- First gear of a micro servo's train, on the motor's shaft.
- Shaft: 0.8 mm across, with a flat 0.30 mm from the axis over its last 1.6 mm. The flat's lower end is the datum, z = 0, z up.
- Mating wheel: 29 teeth, module 0.15, 20 degrees, shift -0.45, tip 4.54 mm, 3.0 mm away, z = 0.75 to 1.35 mm. It is lowered into mesh from above.
- Ratio wanted: 29:11.
- The motor is fitted from below, so the pinion must pass a 2.9 mm hole.
- 3.0 mN m at stall; up to 28,500 rpm, reversing constantly.
- Greased, -10 to 50 C.
- Quantity: 50,000 a year.

At 2.06 mm over the tips this gear passes the hole easily; the difficulty is the rim. Between the bore and the tooth roots only 0.27 mm is left, too little to trust with a press fit once it is hard. The shaft's flat therefore carries the torque, in a D-shaped bore with 0.02 mm of play on the diameter. Retaining compound fills that play: without it nothing would keep the pinion from creeping up off the shaft and out of mesh.

That bore is one reason for metal injection moulding: teeth and D come out together, in 16MnCr5. The bore is sized before case-hardening. The tooth load is small, 3.0 / 0.825 = 3.6 N, but the teeth run fast and reverse constantly, so they need the hard skin.

The 11 teeth are shifted by +0.45, which avoids undercut and thickens the roots. The pinion is as long as the flat, 1.6 mm, so it seats on the flat's end and covers the wheel's 0.6 mm face with room on both sides. The upper tooth ends are chamfered by 0.08 mm, to let the wheel slide in.

The part in build123d (millimetres):

```python
"""Motor pinion. It slides on the flat of the motor's shaft, down to the flat's end."""

import math
from collections import namedtuple
from build123d import *

Gear = namedtuple("Gear", "module teeth shift tip root backlash")  # backlash: off each tooth's thickness
FAST_BACKLASH = 0.02
PRESSURE_ANGLE = 20
MOTOR_PINION = Gear(0.15, 11, 0.45, 2.06, 1.36, FAST_BACKLASH)
SLIP = 0.02
TOOTH_CHAMFER = 0.08
MOTOR_FACE = 1.6
MOTOR_SHAFT = 0.8
MOTOR_FLAT = 0.3
DOWN = (Align.CENTER, Align.CENTER, Align.MAX)


def polar(radius, angle):
    return radius * math.cos(math.radians(angle)), radius * math.sin(math.radians(angle))


def d_section(diameter, flat):
    """A round with one flat, which faces +x."""
    with BuildSketch() as plan:
        Circle(diameter / 2)
        with Locations((flat, 0)):
            Rectangle(diameter, diameter, align=(Align.MIN, Align.CENTER), mode=Mode.SUBTRACT)
    return plan.sketch


def teeth(gear):
    """Involute outline with a tooth on +x, and a full radius in each root."""
    alpha = math.radians(PRESSURE_ANGLE)
    pitch, tip, root = gear.module * gear.teeth / 2, gear.tip / 2, gear.root / 2
    base = pitch * math.cos(alpha)
    start = max(base, root + 0.35 * gear.module)
    thickness = gear.module * (math.pi / 2 + 2 * gear.shift * math.tan(alpha)) - gear.backlash
    first, last = (math.sqrt((r / base) ** 2 - 1) for r in (start, tip))
    rolls = [first + (last - first) * (k / 5) ** 0.7 for k in range(6)]
    flank = [(base * math.hypot(1, t), math.degrees(thickness / (2 * pitch) + math.tan(alpha) - alpha - t + math.atan(t))) for t in rolls]
    step, foot, crest = 360 / gear.teeth, flank[0][1], flank[-1][1]
    with BuildLine() as tooth:
        for side in (-1, 1):
            Spline([polar(r, side * a) for r, a in flank])
        CenterArc((0, 0), tip, -crest, 2 * crest)
        Spline(polar(start, foot), polar(root, step / 2), polar(start, step - foot), tangents=(polar(-1, foot), polar(1, step - foot)), tangent_scalars=(1.5, 1.5))
    with BuildSketch() as plan:
        make_face([edge.rotate(Axis.Z, k * step) for k in range(gear.teeth) for edge in tooth.edges()])
    return plan.sketch


def pinion(gear, length):
    """Teeth from z = 0, chamfered at the top, where the next wheel slides into mesh."""
    with BuildPart() as part:
        extrude(teeth(gear), amount=length)
        with Locations((0, 0, length)):
            Cone(gear.tip / 2 - TOOTH_CHAMFER + length, gear.tip / 2 - TOOTH_CHAMFER, length, align=DOWN, mode=Mode.INTERSECT)
    return part.part


with BuildPart() as part:
    add(pinion(MOTOR_PINION, MOTOR_FACE))
    extrude(d_section(MOTOR_SHAFT + SLIP, MOTOR_FLAT + SLIP / 2), amount=MOTOR_FACE, mode=Mode.SUBTRACT)

result = part.part
```
